Six of these lie side by side in a storage pallet for steel sheet, 308 mm apart, and carry the stack between two flat end bars that are 80 mm high and stand 3050 mm apart. A full pallet holds 3000 kg of sheets 1500 mm wide, which reach only 10 mm onto each outer tube. Thin sheets follow the tubes, so each of the inner four carries a strip 308 mm wide, about 6.3 kN spread along its length with its own weight; an outer one carries at most an even sixth, 5.2 kN. A tube may bow up to 12 mm, because the suction cups that pick up the sheets have limited spring travel. One of the outer two also takes the pallet mover's pull, 3.9 kN sideways at each of two hooks 1390 mm from its middle. The yearly need is 1320, for indoor use.

This is a long beam under even load, and the bow decides its size before the stress does. A 60 x 80 x 5 mm tube stands on edge, so its 80 mm height matches the end bars and gives a full weld. Under 6.3 kN it bows about 11 mm; with a 4 mm wall it would bow about 12.6 mm, which is 0.6 mm too much. The bending moment is 6.3 x 3.05 / 8 = 2.4 kN m, which gives about 93 MPa in S235.

The hooks ask for sideways strength, which an I-section or a flat would lack. Each pulls 135 mm from the tube's end: 3.9 kN x 0.135 m = 0.53 kN m, or about 24 MPa. This moment runs on between the hooks. Their tube is an outer one, where the stack's 5.2 kN at most gives 77 MPa, so its middle sees up to about 100 MPa.

The 60 mm top gives the sheets a broad seat on the inner four; the outer two hold only their last 10 mm, which just reaches the flat past the tube's 10 mm corner radius. At 1320 a year, the piece should need one operation only, so it is sawn square to 3050 mm with no holes; the end bars close the tube when welded on.

The part in CadQuery (millimetres):

```python
"""Pallet tube."""

import cadquery as cq

SIDE_BAR = (25, 80)  # w, h
PALLET_L = 3100
PALLET_TUBE = (60, 80, 5)  # w, h, wall; a 4 mm wall would bow more than 12 mm

length = PALLET_L - 2 * SIDE_BAR[0]
w, h, wall = PALLET_TUBE

bore = (
    cq.Workplane("XY")
    .box(length, w - 2 * wall, h - 2 * wall)
    .edges("|X")
    .fillet(wall)
)

result = (
    cq.Workplane("XY")
    .box(length, w, h)
    .edges("|X")
    .fillet(2 * wall)
    .cut(bore)
)
```
